Under the work table of a dispensing robot, a plate must join four guide blocks, a toothed belt and the saddle that carries the table. From the plate's centre, x along the travel and z up from the blocks' tops, the 42 x 32 blocks are centred on (±28, ±60) with M3 threads 20 x 25 apart; the saddle needs M5 threads at (±19, ±30) and 6 mm dowels at (0, ±30). The belt's clamp, 30 long from y 10.4 to 18.4, rises to z 5 with M4 threads at (±10, 14.4); the jaw beside it, as long, rises to z 4.5 from y 5.2, and its screw heads reach out to y 2.2. A sensor flag hangs from M3 screws at (±4, -5), and rubber buffers at y ±33 must meet the plate 50 from its centre. It carries 8 kg, at worst at a table corner 111 along and 136 across, and is driven with about 31 N; we need 300 a year.

One flat plate of 6061, 100 x 156 x 10 mm, milled from both sides, does all the joining. It reaches 1 mm past the blocks along the travel, which puts its ends 50 mm from the centre for the buffers, and 2 mm past them at the sides.

The thickness comes from the screws. Counterbores 3.2 deep leave 6.8 mm under the M3 heads, and the clamp's pocket, 5 deep from below, leaves 5 mm for its countersunk M4 screws.

That pocket runs out through one end. With the screws out, the plate can slide off the clamp while the belt stays tensioned.

The dowels press into 5.98 mm holes, so the saddle returns to the same place after service. An 80 N load at the table's corner puts about 80/4 + 80 x 136/240 + 80 x 111/112 = 145 N on the worst block, which is small for a 15 mm guide.

The part in CadQuery (millimetres):

```python
"""Y carriage."""

import cadquery as cq

LEAD_IN = 0.4
CLEAR = {3: 3.4, 4: 4.5, 5: 5.5, 6: 6.6, 8: 9}
COUNTERBORE = {3: (6.5, 3.2), 4: (8, 4.4), 5: (10, 5.4), 6: (11, 6.5), 8: (15, 8.5)}
DOWEL_SEAT = 5.98
BOTH = (-1, 1)
CARRIAGE_Z = 28
CARRIAGE_T = 10
PULLEY_R = 9.2
BELT_T = 1.2
CLAMP_L = 30
CLAMP_T = 8
CLAMP_SEAT = 33
CLAMP_Y = PULLEY_R + BELT_T
CLAMP_SCREWS = [(s * 10, CLAMP_Y + CLAMP_T / 2) for s in BOTH]
FLAG_REACH = 15
FLAG_HOLES = [(s * 4, FLAG_REACH) for s in BOTH]
MGN15 = (15, 10, 40, 32, 42, 16, 4, 20, 25, 4)  # rail width, height, pitch; block width, length, top, underside, holes along, across, deep
XY_SENSOR = (-158, -20)
Y_GAUGE = 60
Y_BLOCKS = 28
Y_CARRIAGE_HALF = (50, 78)
SADDLE_SCREWS, SADDLE_DOWELS = [(a * 30, b * 19) for a in BOTH for b in BOTH], [(s * 30, 0) for s in BOTH]


def pocket(x, y, z, radius):
    return (
        cq.Workplane(origin=(x[0], y[0], z[0]))
        .box(x[1] - x[0], y[1] - y[0], z[1] - z[0], centered=False)
        .edges("|Z")
        .fillet(radius)
    )


def block_holes(guide, centres):
    return [(x + a * guide[7] / 2, y + b * guide[8] / 2) for x, y in centres for a in BOTH for b in BOTH]


def carriage_features(plate, guide, centres, flag_at, end):
    """On a plate from z = 0: the guide blocks' screws, the flag's holes, and the belt clamp's seat, which runs out at the end so that the plate slides off the clamp."""
    seat = pocket((-CLAMP_L / 2 - 1.5, end + 5), (1, CLAMP_Y + CLAMP_T + 1.5), (0, CLAMP_SEAT - CARRIAGE_Z), 3.5)
    return (
        plate.cut(seat)
        .faces(">Z")
        .workplane(origin=(0, 0, CARRIAGE_T))
        .pushPoints(block_holes(guide, centres))
        .cboreHole(CLEAR[3], *COUNTERBORE[3])
        # For ISO 10642 heads.
        .pushPoints(CLAMP_SCREWS)
        .cskHole(CLEAR[4], 2 * 1.12 * 4, 90)
        .pushPoints([(flag_at[0] + x, flag_at[1] + y) for x, y in FLAG_HOLES])
        .hole(3)
    )


Y_RAILS = [(0, s * Y_GAUGE) for s in BOTH]
Y_BLOCK_AT = [(s * Y_BLOCKS, y) for _, y in Y_RAILS for s in BOTH]


def make_y_carriage():
    plate = (
        cq.Workplane()
        .box(2 * Y_CARRIAGE_HALF[0], 2 * Y_CARRIAGE_HALF[1], CARRIAGE_T, centered=(True, True, False))
        .edges("|Z")
        .chamfer(2)
    )
    return (
        carriage_features(plate, MGN15, Y_BLOCK_AT, (0, XY_SENSOR[1]), Y_CARRIAGE_HALF[0])
        .pushPoints([(y, x) for x, y in SADDLE_SCREWS])
        .hole(5)
        # A bore with a lead-in at its mouth.
        .pushPoints([(y, x) for x, y in SADDLE_DOWELS])
        .cskHole(DOWEL_SEAT, DOWEL_SEAT + 2 * LEAD_IN, 90)
    )


result = make_y_carriage()
```
